The print head of a desktop food printer slides sideways on two 8 mm rods, one 42 mm above the other. Each rod needs one of these, which holds a ball bush on the flat back of the head.
- Ball bush: 15 mm outside, 45 mm long, axis 10 mm from the head's back. It must be replaceable.
- A drive belt runs midway between the rods. Its outer faces are 5.5 mm from the middle, and it lies 7 to 13 mm from the head's back.
- Tapped M3 holes in the head: 37 mm apart along the rod, 21.5 mm across, centred on the bush.
- Load: 15 N toward or away from the head, and 6 N across.
- At each end of travel an end face, 25 mm from the bush's middle, meets a fixed stop with up to 41 N.
- Screws are driven from behind.
- 800 a year.

The loads are light; the bush's alignment and the nearby belt decide the shape. A block milled from 6061 flat bar gives a true bore parallel to its seat, which a folded clip wouldn't.

The body is 27 mm wide. With rods 42 mm apart, its side stands 7.5 mm from the middle, 2 mm clear of the belt. At the seat it widens to 30 mm, in a foot only 4 mm thick that stays below the belt.

The 50 mm length reaches the stops and holds the 45 mm bush between a 2.5 mm shoulder, open at 10 mm for the rod, and a groove for a standard 15 mm circlip. Taking out that ring frees the bush without a press. The screws pass through the full 19 mm height, beside the bore, with 1.5 mm of wall between. Their heads stay in reach from behind. The piece is anodised.

The part in build123d (millimetres):

```python
"""Bush housing. Its seat lies on z = 0, and the rod runs along x."""

from build123d import *

M3_CLEAR = 3.4
AXIS_Y = 63  # the nozzle; COVER_Y is measured from here, and ends at the head's back
ROD_Y = 116
BUSH_BORE, BUSH_SEAT, BUSH_PASS, GROOVE_D, GROOVE_W = 15, 45.1, 10, 15.7, 1.1  # ball bush 8 x 15 x 45; DIN 472 groove
COVER_Y = (-25, 43)
HOUSING_L, HOUSING_W, HOUSING_H, HOUSING_FOOT, HOUSING_SCREWS = 50, 27, 19, (30, 4), (37, 21.5)
HOUSING_AXIS = ROD_Y - AXIS_Y - COVER_Y[1]
BUSH_L = 45  # length
LOW = (Align.CENTER, Align.CENTER, Align.MIN)
RIGHT = (1, 0, 0)
UP = (0, 0, 1)


def at(point, z=UP, x=None):
    """A place at point whose z axis, and x axis if given, point those ways."""
    return Plane(origin=point, x_dir=x, z_dir=z).location


def outline(*corners):
    """A polygon; a corner with a third number is rounded to that radius."""
    with BuildSketch() as face:
        with BuildLine():
            Polyline(*[c[:2] for c in corners], close=True)
        make_face()
        for x, y, radius in (c for c in corners if len(c) == 3):
            fillet(face.vertices().sort_by_distance((x, y, 0))[0], radius)
    return face.sketch


def bush_seat(mouth):
    """The room for a ball bush along z, centred on z = 0: a shoulder below, a circlip's groove and the mouth above."""
    r, low, high = BUSH_BORE / 2, -BUSH_L / 2, BUSH_SEAT - BUSH_L / 2
    half = outline((0, -mouth), (BUSH_PASS / 2, -mouth), (BUSH_PASS / 2, low), (r, low), (r, high), (GROOVE_D / 2, high), (GROOVE_D / 2, high + GROOVE_W),
                   (r, high + GROOVE_W), (r, mouth - 0.3), (r + 0.3, mouth), (0, mouth))
    with BuildPart() as seat:
        revolve(Plane.XZ * half, Axis.Z)
    return seat.part


with BuildPart() as housing:
    Box(HOUSING_L, HOUSING_W, HOUSING_H, align=LOW)
    Box(HOUSING_L, *HOUSING_FOOT, align=LOW)
    with Locations(at((0, 0, HOUSING_AXIS), RIGHT)):
        add(bush_seat(HOUSING_L / 2), mode=Mode.SUBTRACT)
    with GridLocations(*HOUSING_SCREWS, 2, 2):
        Hole(M3_CLEAR / 2)

result = housing.part
```
